This piece joins a robot's wheel drive to the steering gear above it, and is the only thing holding the wheel. From the axle and the wheel's mid-plane: the drive's flange is 42 mm out, with a 40 mm pilot 4 mm high and six M8 threads, 14 mm deep, on an 80 mm circle; the gear's underside is 124 mm up, and three M8 screws come down through it 61 mm out, 34 mm apart; the drive's 7 mm cable runs up the arm's middle and needs a clip, whose screw is 72 mm up and 12 mm to one side. It carries 3 kN upward at the wheel's mid-plane and 900 N fore and aft at the floor, 100 mm below the axle, must turn within 120 mm of the steering axis, and within 99 mm from 111 mm above the axle upward, where the steering pinion's guard hangs, works in dust and wet compound, and is needed 225 times a year.

The wheel stands to one side of this arm, so bending sizes it: 3 kN × 61 mm = 183 N m. A 38 mm thick 6061 plate, 100 mm wide at the top, sees 183,000 / 24,100 = 7.6 MPa. The thickness is there for the joint: it leaves 19 mm from the screw line to the edge that the load pries on, so each M8 takes about 2.2 kN from the wheel's load, and an outer one about 1.7 kN more from the push at the floor. The threads are 19 mm deep in the aluminium.

Milling from plate takes three set-ups. The lower end is a round of 85 mm radius about the axle, which clears the floor by 15 mm and keeps the outer corners within 117 mm of the steering axis. The sides taper toward the top, which passes the pinion's guard with 2 mm to spare. A 5 mm deep recess centres the drive. Its screws sit in counterbores 20 mm deep, which leaves 18 mm under their heads, so M8 × 30 screws reach 12 mm into the drive. An M4 thread takes the cable clip, and the arm is anodised.

The part in build123d (millimetres):

```python
"""Side arm. Axle along z, the wheel's side on z = 0, the steering gear at +y."""

import math
from collections import defaultdict, namedtuple
from types import SimpleNamespace as Sizes
from build123d import *

PLATE_Z = 260
WHEEL_D = 200
DRIVE_PCD = 80
DRIVE_PILOT = 40
PILOT_DEEP = 5
ARM_IN, ARM_T, ARM_R, ARM_TOP_W, ARM_SCREW_PITCH = 42, 38, 85, 100, 34
SLEW = Sizes(bore=55, d=120, b=15, pitch=85, inner_pcd=65, outer_pcd=105, count=8, sunk=2)
GEAR_W = 18
GEAR_BOSS = 5
GEAR_Z = PLATE_Z + SLEW.sunk - SLEW.b - GEAR_BOSS - GEAR_W
CLIP_UP = 72
CLIP_REACH = 12
PITCH = {3: 0.5, 4: 0.7, 5: 0.8, 6: 1, 8: 1.25, 10: 1.5}
TAP_DRILL = {3: 2.5, 4: 3.3, 5: 4.2, 6: 5, 8: 6.8, 10: 8.5}
CLEARANCE = {3: 3.4, 4: 4.5, 5: 5.5, 6: 6.6, 8: 9, 10: 11}
COUNTERBORE = {3: 6, 4: 8, 5: 10, 6: 11, 8: 13.5, 10: 18}
UP = Vector(0, 0, 1)
DOWN = Vector(0, 0, -1)
Y = Vector(0, 1, 0)
LOW = (Align.CENTER, Align.CENTER, Align.MIN)
Drilling = namedtuple("Drilling", "at along d depth m thread sunk cone through reamed fine", defaults=(0, 0, 0, 0, True, False, 0))


def sin(degrees):
    return math.sin(math.radians(degrees))


def cos(degrees):
    return math.cos(math.radians(degrees))


def circle(pcd, count, z=0, start=0, centre=(0, 0)):
    return [Vector(centre[0] + pcd / 2 * cos(start + k * 360 / count), centre[1] + pcd / 2 * sin(start + k * 360 / count), z) for k in range(count)]


def clear(m, points, along, depth, sunk=0):
    return [Drilling(Vector(p), along, CLEARANCE[m], depth, m, sunk=sunk) for p in points]


def tapped(m, points, along, thread, through=True):
    return [Drilling(Vector(p), along, TAP_DRILL[m], thread if through else thread + 1.6 * PITCH[m], m, thread, through=through) for p in points]


def drill(holes):
    """Cuts the holes from the part that is being built, like ones as one pattern."""
    patterns = defaultdict(list)
    for h in holes:
        patterns[h._replace(at=None, along=None)].append(Plane(h.at - h.along * 0.5, z_dir=h.along))
    for h, planes in patterns.items():
        over = 1 if h.through else 0.5
        with Locations(*planes):
            if h.thread < h.depth:
                Cylinder(h.d / 2, h.depth + over, align=LOW, mode=Mode.SUBTRACT)
            if h.thread:
                Cylinder(h.m / 2, h.thread + over, align=LOW, mode=Mode.SUBTRACT)
            if h.sunk:
                Cylinder(COUNTERBORE[h.m] / 2, h.sunk + 0.5, align=LOW, mode=Mode.SUBTRACT)
            if h.cone:
                Cone(h.cone / 2 + 0.5, 1, h.cone / 2 - 0.5, align=LOW, mode=Mode.SUBTRACT)


def rod(d, low, high, mode=Mode.ADD, at=(0, 0)):
    with Locations((*at, low)):
        Cylinder(d / 2, high - low, align=LOW, mode=mode)


ARM_SCREWS = [(ARM_IN + ARM_T / 2, k * ARM_SCREW_PITCH) for k in (-1, 0, 1)]
ARM_RISE = GEAR_Z - WHEEL_D / 2
SIDE_ARM_HOLES = clear(8, circle(DRIVE_PCD, 6, ARM_T), DOWN, ARM_T, sunk=20)
SIDE_ARM_THREADS = tapped(8, [(y, ARM_RISE, ARM_T / 2) for _, y in ARM_SCREWS], -Y, 19, False) + tapped(4, [(CLIP_REACH, CLIP_UP, 0)], UP, 9, False)

reach = math.hypot(ARM_TOP_W / 2, ARM_RISE)
touch = math.degrees(math.atan2(ARM_RISE, ARM_TOP_W / 2) - math.acos(ARM_R / reach))
x, y = ARM_R * cos(touch), ARM_R * sin(touch)
with BuildPart() as arm:
    with BuildSketch():
        with BuildLine():
            Polyline((x, y), (ARM_TOP_W / 2, ARM_RISE), (-ARM_TOP_W / 2, ARM_RISE), (-x, y))
            ThreePointArc((-x, y), (0, -ARM_R), (x, y))
        make_face()
    extrude(amount=ARM_T)
    rod(DRIVE_PILOT, 0, PILOT_DEEP, Mode.SUBTRACT)
    drill(SIDE_ARM_HOLES + SIDE_ARM_THREADS)

result = arm.part
```
